This piece shuts the end of a 15 mm steel tube with a 13 mm bore, gas-tight at 80 bar, and passes 223 N to a 3 mm thick steel lug welded across the middle of its outer face on a root 9.6 mm wide. It is also the strut's inner stop. Taking the tube's end face as datum, the rod's 6 mm end must come to rest 0.1 mm outside it; a 9 mm washer follows 1 mm behind the rod's end and a 12.8 mm flange 1.8 mm behind. The cap may add up to 3 mm to the tube's length. 500,000 a year, for indoor use.

I head the cap cold from C10C wire: the steel welds to both tube and lug, and heading gives the whole shape without cutting.

A 2 mm disc of the tube's 15 mm diameter covers the end. A spigot, 12.8 mm across and 1.1 mm high, centres it in the bore for welding. The rod has to stop just outside the tube's end, so a 10.4 mm hollow sinks through the spigot and 0.1 mm into the disc. It is wide enough for the 9 mm washer, which dips in by 0.2 mm, while the flange stays 0.6 mm clear of the spigot.

That leaves a 1.9 mm floor. Even taken as a disc only resting on its edge, it sees 1.24 × 8 × 6.5² / 1.9² = 116 MPa. The 1.5 mm outer radius leaves a 12 mm flat for the lug. The edges of spigot and hollow are rounded by 0.5 mm, which suits heading.

The model, in CadQuery:

```python
"""End cap. The hollow takes the rod's riveted end at full stroke."""

from math import sqrt
import cadquery as cq

stroke = 90
tube_d = 15
tube_len = 116.5
groove_from_mouth, groove_r = 18.5, 0.6
wall = 1
bead_d = 11.4
bore = tube_d - 2 * wall
cap_t, cap_r = 2, 1.5  # the cap's weld lies under the paint
cap_spigot_d, cap_spigot_h, cap_hollow_d = bore - 0.2, 1.1, 10.4
peen_h = 1
anvil_t = 0.8
washer_d, washer_t, washer_r = 12.6, 1.5, 0.3
flange_t = 1.4
ring_cord = 1.8
ring_float = 0.5
hub_h = ring_cord + ring_float
lug_reach = 9.5
edge_r = 0.5
tube_x = lug_reach + cap_t
bead_r = groove_r + wall
groove_at = (bead_d / 2 + bead_r, tube_len - groove_from_mouth)
washer_reach = sqrt((bead_r + washer_r) ** 2 - (groove_at[0] - washer_d / 2 + washer_r) ** 2) - washer_r
shoulder_x = tube_x + groove_at[1] - round(washer_reach, 1)
spigot_len = washer_t + hub_h + flange_t + anvil_t
floor_x = shoulder_x - spigot_len - peen_h - stroke

cap = (
    cq.Workplane("XY")
    .circle(tube_d / 2)
    .extrude(-cap_t)
    .faces(">Z")
    .workplane()
    .circle(cap_spigot_d / 2)
    .extrude(cap_spigot_h)
)
cap = cap.faces("<Z").edges().fillet(cap_r)
cap = cap.faces(">Z").edges().fillet(edge_r)
cap = cap.faces(">Z").workplane().hole(cap_hollow_d, cap_spigot_h - (floor_x - tube_x))
cap = (
    cap.edges("%CIRCLE")
    .filter(lambda e: abs(e.radius() - cap_hollow_d / 2) < 1e-4)
    .fillet(edge_r)
)

result = cap
```
